Three of these make the commutator of a small motor: 6,000,000 a year. Each carries up to 1.6 A between a brush and two coil ends, 0.14 wire, wrapped and soldered on.

They stand round a plastic sleeve, 3.6 across, and must make a track 4.0 across. Datum: rear face of the sleeve's flange. The sleeve ends 4.4 behind it. In the flange is a ring-shaped pocket, 1.1 deep and 0.22 wide at its floor, divided by three ribs 0.25 wide. Midway between ribs, a radial recess, 1.1 wide and 0.4 deep, leads outward to the flange's edge at 3.1 from the axis. Beyond that you have until 6.

A fibre ring, bore 3.9 and 1 thick, is then pressed over all three from the rear, down to the flange. They must stand by themselves until then. Brushes run from 1.6 to 3.8, and the rotor turns at 16,500 rpm.

Copper carries the current, takes solder and wears acceptably under a light brush. Each segment is blanked from 0.2 strip, then curved and formed in a closed die.

It covers a third of the circle less a 0.3 slit, so it clears the 0.25 ribs. Two feet, 1.1 deep, stand in the flange's pocket on either side of the tang. They keep the segment upright before the ring goes on, and afterwards hold its front end against spinning out.

Between the feet a tang, 1 wide, bends outward with a 0.2 radius and lies in the recess, below the ring. It reaches 5 from the axis, which leaves 1.9 beyond the flange for wrapping and soldering.

The shell rises 4.2 above the flange, 0.2 short of the sleeve's end. Its last 0.3 is bevelled by 0.1, so the ring, 0.1 tight, can start over all three.

The model, in CadQuery:

```python
"""Commutator segment."""

import cadquery as cq

CAN_T = 0.5
NOSE_H = 1.7
DENT_Z = 3.5
BUSH_FLANGE_T = 0.6
WASHER_T = 0.25
END_PLAY = 0.3
FRONT_WASHERS = 2  # they set the end play: a long rotor takes one fewer, a short rotor one more
BUSH_L = NOSE_H + CAN_T + BUSH_FLANGE_T
BUSH_Z = -NOSE_H
MAGNET_L = 12
POLES = 3
LAMINATIONS = 18
LAMINATION_T = 0.5
HUB_H = 1.5
PITCH = 360 / POLES
STACK_L = LAMINATIONS * LAMINATION_T
STACK_Z = DENT_Z + (MAGNET_L - STACK_L) / 2
ROTOR_L = 22.35
TRACK_D, SEGMENT_T, SEGMENT_SLIT, SEGMENT_SETBACK, BEVEL_L, BEVEL_T = 4, 0.2, 0.3, 0.2, 0.3, 0.1
FLANGE_T = 1.8
NECK_L = 2.4
FOOT_L = 1.1
FOOT_RELIEF = 0.25
TANG_W = 1
TANG_TIP = 5
TANG_R = 0.2
SPACER_Z = BUSH_Z + BUSH_L + END_PLAY / 2 + FRONT_WASHERS * WASHER_T
SLEEVE_Z = STACK_Z + STACK_L + HUB_H
SLEEVE_D, SLEEVE_L = TRACK_D - 2 * SEGMENT_T, SPACER_Z + ROTOR_L - SLEEVE_Z
SEGMENT_L = SLEEVE_L - NECK_L - FLANGE_T - SEGMENT_SETBACK
TANG_DROP = TANG_R + SEGMENT_T

inner, outer = SLEEVE_D / 2, TRACK_D / 2

# the shell, bevelled at its far end as the ring's lead-in
segment = (
    cq.Workplane("XZ")
    .polyline([
        (inner, -FOOT_L),
        (outer, -FOOT_L),
        (outer, SEGMENT_L - BEVEL_L),
        (outer - BEVEL_T, SEGMENT_L),
        (inner, SEGMENT_L),
    ])
    .close()
    .revolve(PITCH, (0, 0, 0), (0, 1, 0))
    .rotate((0, 0, 0), (0, 0, 1), -PITCH / 2)
)
for side in (1, -1):
    segment = segment.cut(
        cq.Workplane("XY")
        .box(2 * TRACK_D, TRACK_D, 4 * SEGMENT_L)
        .translate((0, side * (TRACK_D - SEGMENT_SLIT) / 2, 0))
        .rotate((0, 0, 0), (0, 0, 1), side * PITCH / 2)
    )

# the tang is raised between the two feet
segment = segment.cut(
    cq.Workplane("XY", origin=(0, 0, -FOOT_L)).box(2 * TRACK_D, TANG_W + 2 * FOOT_RELIEF, 2 * FOOT_L)
)
tang = (
    cq.Workplane("XZ")
    .moveTo(inner, TANG_DROP)
    .lineTo(inner, 0)
    .tangentArcPoint((inner + TANG_DROP, -TANG_DROP), relative=False)
    .lineTo(TANG_TIP + 1, -TANG_DROP)
    .lineTo(TANG_TIP + 1, -TANG_R)
    .lineTo(outer + TANG_R, -TANG_R)
    .tangentArcPoint((outer, 0), relative=False)
    .lineTo(outer, TANG_DROP)
    .close()
    .revolve(60, (0, 0, 0), (0, 1, 0))
    .rotate((0, 0, 0), (0, 0, 1), -30)
    .intersect(cq.Workplane("XY").slot2D(2 * TANG_TIP, TANG_W).extrude(1, both=True))
)

result = segment.union(tang)
```
